A cable chain lies on its side on the steel floor plate of a turning frame, and its outer run must not bulge outward. Please design what holds it in.

Datum: the frame's turning axis, and the plate's top as z = 0. The chain is 23 mm wide and 36 mm high. Its outer run follows a centre radius of 302 mm, from its end bracket at -40 degrees to its bend at +41 degrees. The bracket's foot lies outside the chain, from -40 degrees backward. As the frame turns through 180 degrees, at up to 80 degrees/s, the bend rolls back toward the bracket.

The frame's tubes have their inner faces at x = 380 and y = ±235 mm. The chain pushes only lightly. There is overspray and thinner, and hands reach in when cables are changed. We need 200 a year.

The chain's outer edge runs at 302 + 11.5 = 313.5 mm, so a curved wall with an inside radius of 314 mm leaves it 0.5 mm. The wall covers 82 degrees, from -37 to +45. It starts clear of the bracket's foot and ends 4 degrees past the start of the bend, so all but the first 3 degrees of the outer run is backed.

It is 30 mm high. That supports most of the 36 mm chain and leaves its top free to grip.

The load is small, so 3 mm S235 is enough, and it welds straight to the steel plate. A strip is cut by laser, rolled to the radius and painted after welding. At 45 degrees its outside lies at y = 317 x 0.707 = 224 mm, inside the tube at 235.

Both long top edges get a 0.5 mm chamfer, because hands pass over them. The upright and short top edges of both ends get the same. Without it they would be left sharp from the laser, and the end at -37 degrees stands only 16 mm from the bracket, where hands work on the cables.

The model, in FreeCAD:

```python
"""Chain guide. A rolled strip, from +y anticlockwise."""

import FreeCAD as App
import Part
from FreeCAD import Vector

EDGE_BREAK = 0.5  # on cut edges that a hand meets, where the piece is too large to tumble
RISER_D = 380
CHAIN_T = 23
CHAIN_BEND = 50
CHAIN_INNER = RISER_D / 2 + CHAIN_T / 2 + 0.5
CHAIN_OUTER = CHAIN_INNER + 2 * CHAIN_BEND
TROUGH_ARC = 82
TROUGH_H = 30
TROUGH_T = 3

TROUGH_R = CHAIN_OUTER + CHAIN_T / 2 + 0.5

profile = Part.Face(Part.makePolygon([
    Vector(0, TROUGH_R, 0),
    Vector(0, TROUGH_R + TROUGH_T, 0),
    Vector(0, TROUGH_R + TROUGH_T, TROUGH_H),
    Vector(0, TROUGH_R, TROUGH_H),
    Vector(0, TROUGH_R, 0),
]))
p = profile.revolve(Vector(0, 0, 0), Vector(0, 0, 1), TROUGH_ARC)

# the upright edges of both ends
p = p.makeChamfer(EDGE_BREAK, [e for e in p.Edges if e.BoundBox.ZLength > TROUGH_H / 2])
# all round the top
p = p.makeChamfer(EDGE_BREAK, [e for e in p.Edges if e.CenterOfMass.z > TROUGH_H - 0.01])

result = p
Part.show(result)
```
